This middle tier of a servo case holds the motor, output bearing and gear pins. With x, y from the case's middle and z from the servo's bottom, it mates with 23.2×10 mm covers at z 3 and 10, four M1 screws at (±10.5, ±3.9), an 8 mm motor at (-6.05, 0) with its face at z 13.4 and a 2 mm nose, a 7×2.5 mm bearing at (6.4, 0) from z 8.3, a potentiometer under it at z 7.6, a board at z 3.8, and a boot's 4.6×2.1 mm window at z 2.3. The pins are 0.6 mm at (-7.78, 2.07) and (-8.23, -0.90), 1 mm at (-4.11, -0.61) and 1.5 mm at (0.85, 0), with feet at z 13.4, 14.6, 13.4 and 8.5 and gears from z 14.35, 16.1, 15.05 and 10.95; the last presses with 116 N, axes must hold 0.04 mm, our moulds 0.1, 30,000 a year.

So many seats at different heights suit one moulding, in glass-filled nylon for the pin pressure. A 1.5 mm deck at z 10.8 carries the bearing block, and a tower rises from it to z 14.2 over the motor.

The mould can't hold the axes, so the pin holes are drilled from the bearing seat and the nose hole is reamed to 2 mm. The largest pin grips over about 2.1 mm: 116 / (1.5 x 2.1) = 37 MPa. A raised pad round each pin stops 0.05 mm under its gear, so that the gear rubs on a small ring only.

The bearing is pressed in from above against a 0.7 mm shoulder, whose 4.8 mm hole also centres the potentiometer. Beside the motor's flanks the tower would be about a quarter of a millimetre thick, so it is left open there. Ribs reach down to 0.15 mm above the board and trap it. Walls are 0.8 mm with half a degree of draft.

CAD program (build123d, mm):

```python
"""Middle case."""

import math
from collections import namedtuple
from functools import cache
from build123d import *

LENGTH, WIDTH = 23.2, 10
DECK_Z, HUMP_Z = 20, 23
LOWER_SEAM_Z = 3
UPPER_SEAM_Z = 10
CORNER_R = 0.5
DRAFT = 0.5
WALL, GEAR_WALL = 0.8, 0.7  # the walls beside the wheels are thinner
INSIDE_R, FLOOR_R, SPIGOT_CORNER_R = 0.2, 0.15, 0.35
SPIGOT_PLAY = 0.01
SCREW_INSET, SCREW_BOSS_R = 1.1, 1.05
SLEEVE_R, SLEEVE_Z = 1.3, 4.1  # the middle case's screw bosses thicken above the board
SCREW_CLEAR_D = 1.1
GEAR_DECK_Z, GEAR_DECK_THICK = 10.8, 1.5
TOWER_R, TOWER_WIDTH, TOWER_TOP_Z = 4.8, 7.4, 14.2
TOWER_FRONT_X, POST_THICK = -1.9, 1.2  # two posts at the tower's front guide the top case before the pins enter it
WINDOW, FRONT_WINDOW, WINDOW_DRAFT = (5.6, 8.2), (4.45, 3.6), 3.5  # the tower is open where the motor fills the case's width, and toward the fourth pinion
RIB_X, RIB_THICK, RIB_Y = (-0.8, 3.2, 6.4), 0.7, 3.55  # ribs that trap the board and key the potentiometer
BLOCK_FRONT = 3.6  # width of the bearing blocks' fronts
SADDLE, BRACE = 4, 2  # lengths of the third pin's boss and of the second pin's rib, both in the way of the load
LEAD_IN, EDGE_BREAK = 0.3, 0.15  # the second where a wall is too thin for the first
CLEAR = 0.2  # between what turns and the mouldings, and behind the motor
OUTPUT = (6.4, 0)
Bearing = namedtuple("Bearing", "bore inner outside wide z")
UPPER_BEARING = Bearing(4, 4.8, 7, 2, 17.35)  # MR74
LOWER_BEARING = Bearing(2.5, 3.8, 7, 2.5, 8.3)  # 692X
SEAT_PRESS = (0.02, 0.04)  # the upper is light, as the top case is pushed onto its ring
SHOULDER_HOLE_D = 4.8  # under the lower ring; it centres the potentiometer
MOTOR = (-6.05, 0)
MOTOR_D = 8
MOTOR_FACE_Z = 13.4
MOTOR_PLAY = 0.06
MOTOR_NOSE_D = 2
MOTOR_NOSE_HIGH = 0.5
POT_Z = 5.4
POT_HIGH = 2.2
BOARD_THICK = 0.8
Mesh = namedtuple("Mesh", "module pinion wheel z face backlash")
MESHES = (
    Mesh(0.15, 10, 26, 14.35, 0.55, 0.025),
    Mesh(0.15, 9, 31, 16.1, 0.8, 0.025),
    Mesh(0.15, 10, 45, 17.35, 1.4, 0.025),
    Mesh(0.25, 10, 30, 15.1, 1.95, 0.025),
    Mesh(0.3, 11, 26, 11, 3.9, 0.015),
)
SHIFT = 0.35
FLOAT_UNDER, FLOAT_OVER = 0.05, 0.15  # end play under and over each gear; the board has the same over it
Spindle = namedtuple("Spindle", "d length foot_z pinion_end_z")
SPINDLES = (
    Spindle(0.6, 6, MOTOR_FACE_Z, 17),
    Spindle(0.6, 6, 14.6, 18.85),
    Spindle(1, 7.8, MOTOR_FACE_Z, 15.05),
    Spindle(1.5, 10.5, 8.5, 10.95),
)
SECOND_PIN_ANGLE, THIRD_PIN_ANGLE = 184, 187  # where each stands, seen from the next
PAD_WALL = 0.5  # the pad that each gear stands on, round its pin
DRILL_POINT = 118
LEAD_Z = 2.3
BOOT_WINDOW = (4.6, 2.1)
UP = (Align.CENTER, Align.CENTER, Align.MIN)
DOWN = (Align.CENTER, Align.CENTER, Align.MAX)
SLOPE = math.tan(math.radians(DRAFT))
SCREW_GRID = (LENGTH - 2 * SCREW_INSET, WIDTH - 2 * SCREW_INSET)
POT_TOP_Z = POT_Z + POT_HIGH
UPPER_SEAT_R, LOWER_SEAT_R = ((bearing.outside - press) / 2 for bearing, press in zip((UPPER_BEARING, LOWER_BEARING), SEAT_PRESS))
CENTRES = [m.module * (m.pinion + m.wheel) / 2 for m in MESHES]


def polar(radius, degrees, origin=(0, 0)):
    return (origin[0] + radius * math.cos(math.radians(degrees)), origin[1] + radius * math.sin(math.radians(degrees)))


def direction(a, b):
    return math.degrees(math.atan2(b[1] - a[1], b[0] - a[0]))


def level(z):
    return Plane.XY.offset(z)


def gear_axes():
    """Motor, four pins and output, each a centre distance from the next."""
    fourth = polar(CENTRES[4], 180, OUTPUT)
    third = polar(CENTRES[3], THIRD_PIN_ANGLE, fourth)
    second = polar(CENTRES[2], SECOND_PIN_ANGLE, third)
    across = math.dist(MOTOR, second)
    corner = math.degrees(math.acos((CENTRES[0] ** 2 + across**2 - CENTRES[1] ** 2) / (2 * CENTRES[0] * across)))
    return [MOTOR, polar(CENTRES[0], direction(MOTOR, second) - corner, MOTOR), second, third, fourth, OUTPUT]


def gear_ends(k):
    """Lower and upper end face of compound gear k."""
    mesh, end = MESHES[k], SPINDLES[k].pinion_end_z
    return (mesh.z, end) if end > mesh.z else (end, mesh.z + mesh.face)


def tip_radius(module, teeth, shift):
    return module * (teeth / 2 + 1 + shift)


AXES = gear_axes()


def corners_sketch(radius):
    """The four corners, each out to that radius round its screw."""
    with BuildSketch(mode=Mode.PRIVATE) as sketch:
        with GridLocations(LENGTH, WIDTH, 2, 2):
            RectangleRounded(2 * (SCREW_INSET + radius), 2 * (SCREW_INSET + radius), radius)
    return sketch.sketch


def outline_sketch():
    with BuildSketch(mode=Mode.PRIVATE) as sketch:
        RectangleRounded(LENGTH, WIDTH, CORNER_R)
    return sketch.sketch


def room_sketch(wall, play=0, corner=INSIDE_R):
    """The inside of the case: a rectangle less the four screw bosses."""
    with BuildSketch(mode=Mode.PRIVATE) as sketch:
        Rectangle(LENGTH - 2 * (wall + play), WIDTH - 2 * (wall + play))
        add(corners_sketch(SCREW_BOSS_R + play), mode=Mode.SUBTRACT)
        fillet(sketch.vertices().group_by(lambda v: abs(v.X))[-1] + sketch.vertices().group_by(lambda v: abs(v.Y))[-1], corner)
    return sketch.sketch


def block_sketch(x, front, sweep=1):
    """All that lies on the lead's side of a front at x, whose wings are swept back (1) or forward (-1) by 45 degrees."""
    half, wing_x, wing_y = front / 2, x + sweep * WIDTH / 2, (front + WIDTH) / 2
    with BuildSketch(mode=Mode.PRIVATE) as sketch:
        Polygon((x, half), (x, -half), (wing_x, -wing_y), (LENGTH, -wing_y), (LENGTH, wing_y), (wing_x, wing_y), align=None)
    return sketch.sketch


def drafted(sketch, root_z, end_z, angle=DRAFT):
    """The sketch extruded from root_z, narrowing by the mould's draft toward end_z."""
    with BuildPart(mode=Mode.PRIVATE) as prism:
        with BuildSketch(level(root_z)):
            add(sketch)
        extrude(amount=end_z - root_z)
        draft(prism.faces().filter_by(Axis.Z, reverse=True), Plane((0, 0, root_z), z_dir=(0, 0, end_z - root_z)), angle)
    return prism.part


def room(wall, mouth_z, floor_z):
    """The hollow of a case part, rounded at its floor."""
    with BuildPart(mode=Mode.PRIVATE) as hollow:
        add(drafted(room_sketch(wall), mouth_z, floor_z))
        fillet(hollow.edges().group_by(Axis.Z)[-1 if floor_z > mouth_z else 0], FLOOR_R)
    return hollow.part


def pin_hole(d, deep, lead_in):
    """A drilled hole along +z, from its moulded lead-in to the drill's point."""
    point = d / 2 / math.tan(math.radians(DRILL_POINT / 2))
    with BuildPart(mode=Mode.PRIVATE) as hole:
        with BuildSketch(Plane.XZ):
            Polygon((0, 0), (d / 2 + lead_in, 0), (d / 2, lead_in), (d / 2, deep), (0, deep + point), align=None)
        revolve(axis=Axis.Z)
    return hole.part


@cache
def motor_room():
    """The motor's bore with its lead-in under the gear deck, and the tower's three windows."""
    ceiling, radius = GEAR_DECK_Z - GEAR_DECK_THICK, (MOTOR_D + MOTOR_PLAY) / 2
    mouth = ceiling - FLOOR_R
    with BuildSketch() as bore:
        with Locations(MOTOR):
            Circle(radius + SLOPE * (MOTOR_FACE_Z - mouth))
    with BuildSketch() as windows:
        with Locations(MOTOR):
            Rectangle(*WINDOW)
            Rectangle(*FRONT_WINDOW, align=(Align.MIN, Align.CENTER))
    with BuildPart(mode=Mode.PRIVATE) as hollow:
        with Locations((*MOTOR, ceiling)):
            Cone(radius + LEAD_IN, radius, LEAD_IN, align=UP)
            Box(LENGTH, TOWER_WIDTH, LEAD_IN, align=UP, mode=Mode.INTERSECT)
        add(drafted(bore.sketch, mouth, MOTOR_FACE_Z))
        add(drafted(windows.sketch, mouth, MOTOR_FACE_Z, WINDOW_DRAFT))
    return hollow.part


@cache
def make_middle_case():
    ceiling = GEAR_DECK_Z - GEAR_DECK_THICK
    board_top = LOWER_SEAM_Z + BOARD_THICK
    nose = MOTOR_NOSE_D / 2
    spigot = room_sketch(GEAR_WALL, SPIGOT_PLAY, SPIGOT_CORNER_R)
    with BuildSketch() as tower:
        with Locations(MOTOR):
            Circle(TOWER_R)
            Rectangle(2 * TOWER_R + 1, TOWER_WIDTH, mode=Mode.INTERSECT)
        with Locations((TOWER_FRONT_X, 0)):
            Rectangle(POST_THICK, WIDTH, align=(Align.MAX, Align.CENTER))
            Rectangle(LENGTH, WIDTH, align=(Align.MAX, Align.CENTER), mode=Mode.INTERSECT)
        add(spigot, mode=Mode.INTERSECT)
    with BuildPart() as turret:
        add(drafted(tower.sketch, UPPER_SEAM_Z, TOWER_TOP_Z))
        chamfer(turret.edges().group_by(Axis.Z)[-1], LEAD_IN)
    with BuildSketch() as sleeves:
        add(corners_sketch(SLEEVE_R))
        Rectangle(LENGTH - WALL, WIDTH - WALL, mode=Mode.INTERSECT)
    with BuildSketch() as ribs:
        with Locations(*[(x, 0) for x in RIB_X]):
            Rectangle(RIB_THICK + 2 * SLOPE * (ceiling - board_top), WIDTH - WALL)
        Rectangle(LENGTH, 2 * RIB_Y, mode=Mode.SUBTRACT)
    with BuildPart() as case:
        # Walls, and the gear deck that is the top case's spigot
        add(drafted(outline_sketch(), LOWER_SEAM_Z, UPPER_SEAM_Z))
        with BuildSketch(level(UPPER_SEAM_Z)):
            add(spigot)
        extrude(amount=GEAR_DECK_Z - UPPER_SEAM_Z)
        chamfer(case.edges().group_by(Axis.Z)[-1], LEAD_IN)
        with Locations((*MOTOR, UPPER_SEAM_Z)):
            Box(WINDOW[0], WIDTH, GEAR_DECK_Z - UPPER_SEAM_Z, align=UP, mode=Mode.SUBTRACT)
        add(turret.part)
        add(room(WALL, LOWER_SEAM_Z, ceiling), mode=Mode.SUBTRACT)
        for sleeve in sleeves.faces():
            add(drafted(sleeve, ceiling, SLEEVE_Z))
        # Block round the lower bearing; the potentiometer lies against its underside
        with BuildSketch(level(POT_TOP_Z)):
            add(block_sketch(OUTPUT[0] - LOWER_BEARING.outside / 2 - WALL, BLOCK_FRONT))
            Rectangle(LENGTH - WALL, WIDTH - WALL, mode=Mode.INTERSECT)
            with Locations(AXES[4]):
                Rectangle(SPINDLES[3].d + 2 * WALL, SPINDLES[3].d + 2 * WALL)
        extrude(amount=ceiling - POT_TOP_Z)
        # Ribs down to the board
        for rib in ribs.faces():
            add(drafted(rib, ceiling, board_top + FLOAT_OVER))
        # The second pin's rib and the third pin's saddle
        with Locations((*AXES[2], TOWER_TOP_Z)):
            Box(WALL, BRACE, gear_ends(1)[0] - CLEAR - TOWER_TOP_Z, align=(Align.CENTER, Align.MAX, Align.MIN))
        with BuildSketch(level(TOWER_TOP_Z)):
            with Locations(AXES[3]):
                SlotOverall(SADDLE, SPINDLES[2].d + 2 * PAD_WALL, rotation=90)
        extrude(amount=gear_ends(2)[0] - CLEAR - TOWER_TOP_Z)
        # A pad under each gear
        for k, spindle in enumerate(SPINDLES):
            foot = GEAR_DECK_Z if k == 3 else TOWER_TOP_Z
            with Locations((*AXES[k + 1], foot)):
                Cylinder(spindle.d / 2 + PAD_WALL, gear_ends(k)[0] - FLOAT_UNDER - foot, align=UP)
        add(motor_room(), mode=Mode.SUBTRACT)
        # The hole that centres the motor's nose, wider round the pinion
        with Locations((*MOTOR, MOTOR_FACE_Z)):
            Cylinder(nose, MOTOR_NOSE_HIGH, align=UP, mode=Mode.SUBTRACT)
            Cone(nose + EDGE_BREAK, nose, EDGE_BREAK, align=UP, mode=Mode.SUBTRACT)
        with Locations((*MOTOR, MOTOR_FACE_Z + MOTOR_NOSE_HIGH)):
            Cylinder(tip_radius(MESHES[0].module, MESHES[0].pinion, SHIFT) + EDGE_BREAK, HUMP_Z - DECK_Z, align=UP, mode=Mode.SUBTRACT)
        # Holes for the pins; two of them stand on the motor's face
        for k, spindle in enumerate(SPINDLES):
            mouth = gear_ends(k)[0] - FLOAT_UNDER
            with Locations((*AXES[k + 1], mouth)):
                add(pin_hole(spindle.d, mouth - spindle.foot_z, EDGE_BREAK), rotation=(180, 0, 0), mode=Mode.SUBTRACT)
        # Lower bearing seat
        with Locations((*OUTPUT, LOWER_BEARING.z)):
            Cylinder(LOWER_SEAT_R, GEAR_DECK_Z - LOWER_BEARING.z, align=UP, mode=Mode.SUBTRACT)
            Cylinder(SHOULDER_HOLE_D / 2, LOWER_BEARING.z - POT_TOP_Z, align=DOWN, mode=Mode.SUBTRACT)
        with Locations((*OUTPUT, GEAR_DECK_Z)):
            Cone(LOWER_SEAT_R, LOWER_SEAT_R + LEAD_IN, LEAD_IN, align=DOWN, mode=Mode.SUBTRACT)
        # Screw holes, and the upper part of the boot's window
        with Locations(level(LOWER_SEAM_Z)), GridLocations(*SCREW_GRID, 2, 2):
            Cylinder(SCREW_CLEAR_D / 2, UPPER_SEAM_Z - LOWER_SEAM_Z, align=UP, mode=Mode.SUBTRACT)
        with Locations((LENGTH / 2, 0, LEAD_Z)):
            Box(3 * WALL, *BOOT_WINDOW, mode=Mode.SUBTRACT)
    return case.part


result = make_middle_case()
```
